One shaft carries the rotor of a 2,000 rpm servo motor and is its output; 1,200 a year. Measure z rearward from the mounting face.

- Output end: 42 k6, z = -110 to 0, key 12 x 8 x 90 flush with the tip, shaft keyway 5.2 deep, M16 thread 36 deep.
- Front bearing: bore 50, z = 16 to 43, fixed both ways, fitted from the front.
- Rotor: sheets of bore 55 with a tab 7.9 wide and 2.7 high, z = 100 to 252.4, with a 7 mm plate at each end. All come on from the rear, are pressed, and must be held lengthwise.
- Rear bearing: bore 40, z = 364 to 382, pushed forward with 220 N.
- Encoder: 1:10 cone, 9.25 across at z = 390, drawn in by an M5 screw whose tip reaches z = 370.

Loads: 152.5 N m peak, 2,150 N radial at z = -55, 775 N axial.

The front bearing and the rotor both locate on one collar of 62 mm between them. From there the diameters step down both ways, so each piece slides freely to its own seat. I turn the shaft from C45 bar, mill the keyways and grind the fits.

The collar's front face stops the front bearing and its rear face the first end plate. A circlip groove at each outer side closes both groups. The rotor's sheets are 3 mm thick, so their count alone can't bring the stack to its circlip: stack as many as leave room for the ring, then fill the gap, up to 3 mm, with shims of 55.2 mm bore and 68 mm outside between the last sheet and the rear plate. Behind the plate they could leave too little room for the magnets, which take 151.2 mm between the two plates. The rotor seat is 55.06 mm, a press fit of 0.06, with an 8 mm keyway for the tabs.

Stresses are low. The radial load bends the 42 mm end at its shoulder with 118 N m, or 16 MPa. Under the keyway 36.8 mm is left; taken as a round bar, it sees 16 MPa in torsion at peak. The standard shaft end sets the size, not strength. At the rear, the M5 thread lies beyond the cone and leaves the screw 8 mm of grip.

CAD program (CadQuery, mm):

```python
"""Shaft."""

from math import radians, tan
import cadquery as cq

STACK_START, STACK_L = 100, 152.4
STACK_END = STACK_START + STACK_L
LEAD_IN = 0.5
FRONT_BEARING = (50, 110, 27, 68.8, 92, 19, 8)    # 6310-2RS
REAR_BEARING = (40, 80, 18, 52.6, 68, 12, 9)      # 6208-2RS
FRONT_BEARING_Z, REAR_BEARING_Z = 16, 364
FRONT_BEARING_END = FRONT_BEARING_Z + FRONT_BEARING[2]
REAR_BEARING_END = REAR_BEARING_Z + REAR_BEARING[2]
SHAFT_RING_T = 2
SHAFT_RING_D = 47
RING_PLAY = 0.15
SHAFT_D, SHAFT_L, K6 = 42, 110, 0.01
LAND_D, LAND_END = 45, 8
COLLAR_D, CORE_SEAT_D, TAIL_D, NOSE_D, SHAFT_END = 62, 55, 48, 36, 390
KEY_W, KEY_H, KEY_L, KEYWAY_DEPTH, KEY_FIT = 12, 8, 90, 5.2, 0.04     # the keyway is P9
END_THREAD, END_THREAD_L, END_DRILL_L = 16, 36, 45
TAB_W, TAB_DEPTH = 8, 3                           # keyway of the rotor sheets
TAPER_D, TAPER_L, TAPER = 9.25, 12, 0.1           # the encoder's 1:10 cone
CENTRE_THREAD_L, CENTRE_DRILL_L = 23, 28          # M5, from the shaft's rear end
CORE_FIT = 0.06
BALANCE_T = 7
ROTOR_RING_Z, ROTOR_RING_D = STACK_END + BALANCE_T, 52      # circlip DIN 471; shims between the last sheet and the rear plate make up the stack's length, as a sheet is 3 mm thick
SEAT_START, SEAT_END = STACK_START - BALANCE_T, ROTOR_RING_Z + 8.5


def section(points):
    """A half section (r, z), revolved about the shaft's axis."""
    return cq.Workplane("XZ").polyline(points).close().revolve(360, (0, 0, 0), (0, 1, 0))


def drilled(d, z0, z1, point=True):
    """The room of a drill that goes from z0 to z1 at its full diameter."""
    tip = z1 + point * (1 if z1 > z0 else -1) * d / 2 * tan(radians(20))
    return section([(0, z0), (d / 2, z0), (d / 2, z1), (0, tip)])


def tapped(d, core, z0, thread, depth):
    """A blind tapped hole from z0; thread and depth are negative where it points to -z."""
    return drilled(d, z0, z0 + thread, False).union(drilled(core, z0, z0 + depth))


def shaft_outline():
    """From the tip to the rear end, with the fits in the sizes."""
    end, land, collar = (SHAFT_D + K6) / 2, LAND_D / 2, COLLAR_D / 2
    front, rear = (FRONT_BEARING[0] + K6) / 2, (REAR_BEARING[0] + K6) / 2
    core, tail, nose, groove = (CORE_SEAT_D + CORE_FIT) / 2, TAIL_D / 2, NOSE_D / 2, FRONT_BEARING_Z - SHAFT_RING_T - RING_PLAY
    ring_end = ROTOR_RING_Z + SHAFT_RING_T + RING_PLAY
    return [(end - 1, -SHAFT_L), (end, 1 - SHAFT_L), (end, 0), (land - LEAD_IN, 0), (land, LEAD_IN), (land, LAND_END),
            (front - 1, LAND_END), (front, LAND_END + 1), (front, groove), (SHAFT_RING_D / 2, groove), (SHAFT_RING_D / 2, FRONT_BEARING_Z),
            (front, FRONT_BEARING_Z), (front, FRONT_BEARING_END), (collar - LEAD_IN, FRONT_BEARING_END), (collar, FRONT_BEARING_END + LEAD_IN),
            (collar, SEAT_START), (core, SEAT_START), (core, ROTOR_RING_Z), (ROTOR_RING_D / 2, ROTOR_RING_Z), (ROTOR_RING_D / 2, ring_end),
            (core, ring_end), (core, SEAT_END - 1.5), (core - LEAD_IN, SEAT_END), (tail, SEAT_END),
            (tail, REAR_BEARING_Z - LEAD_IN), (tail - LEAD_IN, REAR_BEARING_Z), (rear, REAR_BEARING_Z), (rear, REAR_BEARING_END + 1),
            (rear - 1, REAR_BEARING_END + 2), (nose, REAR_BEARING_END + 2), (nose, SHAFT_END - LEAD_IN), (nose - LEAD_IN, SHAFT_END)]


keyway = (
    cq.Workplane("YZ").workplane(offset=SHAFT_D / 2 - KEYWAY_DEPTH)
    .center(0, -SHAFT_L)
    .slot2D(2 * KEY_L, KEY_W - KEY_FIT, 90)
    .extrude(KEY_H)
)
tab_keyway = (
    cq.Workplane("YZ").workplane(offset=CORE_SEAT_D / 2 - TAB_DEPTH)
    .center(0, SEAT_END)
    .slot2D(2 * (SEAT_END - STACK_START + 1) + TAB_W, TAB_W, 90)
    .extrude(KEY_H)
)

shaft = (
    section([(0, -SHAFT_L), *shaft_outline(), (0, SHAFT_END)])
    .cut(tapped(END_THREAD, 14, -SHAFT_L, END_THREAD_L, END_DRILL_L))
    .cut(section([(0, -SHAFT_L), (END_THREAD / 2 + 1, -SHAFT_L), (0, END_THREAD / 2 + 1 - SHAFT_L)]))
    .cut(section([(0, SHAFT_END), (TAPER_D / 2, SHAFT_END), ((TAPER_D - TAPER * TAPER_L) / 2, SHAFT_END - TAPER_L), (0, SHAFT_END - TAPER_L)]))
    .cut(tapped(5, 4.2, SHAFT_END, -CENTRE_THREAD_L, -CENTRE_DRILL_L))
    .cut(keyway)
    .cut(tab_keyway)
)

result = shaft
```
